As a truck's drive tyre wears by up to 6 mm, its two side castors must be raised to match, 1 mm at a time, without taking their struts out. Each strut has a round flange, 110 across, clamped up under a plate by four M8 screws on a 44 x 80 rectangle (44 along the truck), around a 56 neck that passes up through the plate. Design the piece that is removed from this joint for each millimetre of wear: 2,400 a year, under a castor load of up to 4.9 kN, with a wall 177 from the strut's axis on the side from which it is pulled.

To come out past a neck and four screws that stay in place, the shim must be open on one side. It has three parallel slots: one 57 wide for the neck, and two 9 wide, each of which passes a pair of screws. With the castor lifted clear of the floor, so that its load no longer grips the shims, and the screws eased, it slides out.

The slots' open end lies 40 beyond the axis. The shim must therefore move 68 to clear the neck, and its far end then reaches 146, short of the wall at 177. That end stands 23 out from the flange and has a 12 mm eye for a hook.

About 4,000 mm² bears between flange and plate, so 4.9 kN gives only 1.2 MPa. Galvanised sheet, 1 mm thick, sets the step by itself and needs no coating after the laser.

CAD program (CadQuery, mm):

```python
"""Castor shim. Its slots are open: with the castor off the floor and the strut's screws eased, a hook in its eye draws it out."""

import cadquery as cq

CLEAR = {3: 3.4, 4: 4.5, 5: 5.5, 6: 6.6, 8: 9, 10: 11, 12: 13.5, 16: 17.5}  # clearance holes, ISO 273
STRUT_FLANGE = (110, 12)
STRUT_NECK = (56, 41)
STRUT_HOLES = (44, 80)
CASTOR_SHIM = 1
SHIM_X = (-40, 78)


def slot_length(d, x):
    """Length of a slot centred on the shim's left edge, with its round end about x."""
    return 2 * (x - SHIM_X[0]) + d


shim = (
    cq.Workplane("XY")
    .moveTo(sum(SHIM_X) / 2, 0)
    .rect(SHIM_X[1] - SHIM_X[0], STRUT_FLANGE[0])
    .extrude(CASTOR_SHIM)
    .edges("|Z")
    .fillet(6)
)

neck_slot = (
    cq.Workplane("XY")
    .moveTo(SHIM_X[0], 0)
    .slot2D(slot_length(STRUT_NECK[0] + 1, 0), STRUT_NECK[0] + 1)
    .extrude(CASTOR_SHIM)
)
screw_slots = (
    cq.Workplane("XY")
    .pushPoints([(SHIM_X[0], -STRUT_HOLES[1] / 2), (SHIM_X[0], STRUT_HOLES[1] / 2)])
    .slot2D(slot_length(CLEAR[8], STRUT_HOLES[0] / 2), CLEAR[8])
    .extrude(CASTOR_SHIM)
)
eye = cq.Workplane("XY").moveTo(SHIM_X[1] - 13, 0).circle(12 / 2).extrude(CASTOR_SHIM)

result = shim.cut(neck_slot).cut(screw_slots).cut(eye)
```
